Background: a work table is carried above a machine's deck by two struts, which stand on a slide below and travel along slots in the deck. This is the strut.

Interfaces, in mm along the slot from the strut's middle (rear positive):
- Slide below: M6 threads at −45 and +45; 8 mm pins, a round one at −72 and a diamond one at +72 that is relieved along the slot, both standing 12 proud.
- Table above, 41 higher, on a separate board: M6 screws coming down at −85 and +65, and one 8 mm pin at 0 that locates the table.
- Deck slot: 24 wide. The strut must run through it without touching.

Loads: 175 N down and 70 N along the slot for each strut. The table's flatness depends on both struts being equally high. Paste may drip on it. 400 a year.

The slot sets the thickness. I use 18 mm flat bar in 6061, which leaves 3 mm on each side, sawn to 200 mm so that the outermost table screw keeps 15 mm to the end. Both struts of a machine are faced to 41 mm together, because their equality matters more than the height itself.

The screws into the slide must disappear below the table. They sit in 11 mm counterbores, 23 mm deep, with 18 mm of metal under the heads. In an 18 mm bar that leaves 3.5 mm beside each counterbore.

The table's threads are M6, 14 mm deep. Two reamed holes below, 13 mm deep, take the slide's pins. One above, 10 mm deep, holds the table's pin. At 70 N the pins and screws are barely loaded; they are there for position. The struts are black anodised.

The part in FreeCAD (millimetres):

```python
"""Riser."""

import FreeCAD as App
import Part
from FreeCAD import Vector

UP = Vector(0, 0, 1)
DOWN = Vector(0, 0, -1)
PITCH = {3: 0.5, 4: 0.7, 5: 0.8, 6: 1, 8: 1.25, 10: 1.5, 16: 2}
CLEAR = {3: 3.4, 4: 4.5, 5: 5.5, 6: 6.6, 8: 9, 10: 11}
SINK = {3: 6.2, 4: 8.2, 5: 9.8, 6: 11}
DOWEL = 8
DOWEL_L = 24
LEAD_IN = 0.5
SLOT_X = 115
BED_TOP = 658
SADDLE_TOP = 75
TONGUE_W = 18
TABLE = (680, 350, 16)
TABLE_Y = -40
TABLE_TOP = 796
BOARD_T = 6
TABLE_UNDER = TABLE_TOP - TABLE[2] - BOARD_T
TABLE_SCREWS = [(x, y) for x in (-SLOT_X, SLOT_X) for y in (-45, 105)]  # from the table's middle
RISER_L, RISER_HOLES, RISER_PINS, PIN_IN_RISER = 200, 90, 144, 10


def pm(half, middle=0):
    return middle - half, middle + half


def grid(xs, ys, zs):
    return [Vector(x, y, z) for x in xs for y in ys for z in zs]


def holes(shape, points, face, d, depth, lead_in=0):
    """Holes into the face that looks the given way."""
    for p in points:
        shape = shape.cut(Part.makeCylinder(d / 2, depth, p, face * -1))
        if lead_in:
            shape = shape.cut(Part.makeCone(d / 2 + lead_in, d / 2, lead_in, p, face * -1))
    return shape


def tapped(shape, points, face, d, depth):
    """Blind threads, with the core drilled three pitches deeper."""
    shape = holes(shape, points, face, d, depth)
    return holes(shape, points, face, round(d - PITCH[d] + 0.01, 1), depth + 3 * PITCH[d])


def sunk(shape, points, face, d, depth, head):
    shape = holes(shape, points, face, CLEAR[d], depth)
    return holes(shape, points, face, SINK[d], head)


def pin_holes(shape, points, face, depth):
    """Reamed for a dowel; a blind one is drilled a little deeper."""
    shape = holes(shape, points, face, DOWEL, depth, LEAD_IN)
    return holes(shape, points, face, DOWEL - 0.2, depth + 3)


RISER_Y, RISER_H, RISER_GRIP = 0, TABLE_UNDER - BED_TOP - SADDLE_TOP, 18

riser = Part.makeBox(TONGUE_W, RISER_L, RISER_H, Vector(-TONGUE_W / 2, -RISER_L / 2, 0))
riser = sunk(riser, grid([0], pm(RISER_HOLES / 2), [RISER_H]), UP, 6, RISER_H, RISER_H - RISER_GRIP)
riser = tapped(riser, [Vector(0, TABLE_Y + y - RISER_Y, RISER_H) for _, y in TABLE_SCREWS[:2]], UP, 6, 14)
riser = pin_holes(riser, grid([0], pm(RISER_PINS / 2), [0]), DOWN, DOWEL_L / 2 + 1)
riser = pin_holes(riser, [Vector(0, 0, RISER_H)], UP, PIN_IN_RISER)

result = riser.removeSplitter()
Part.show(result)
```
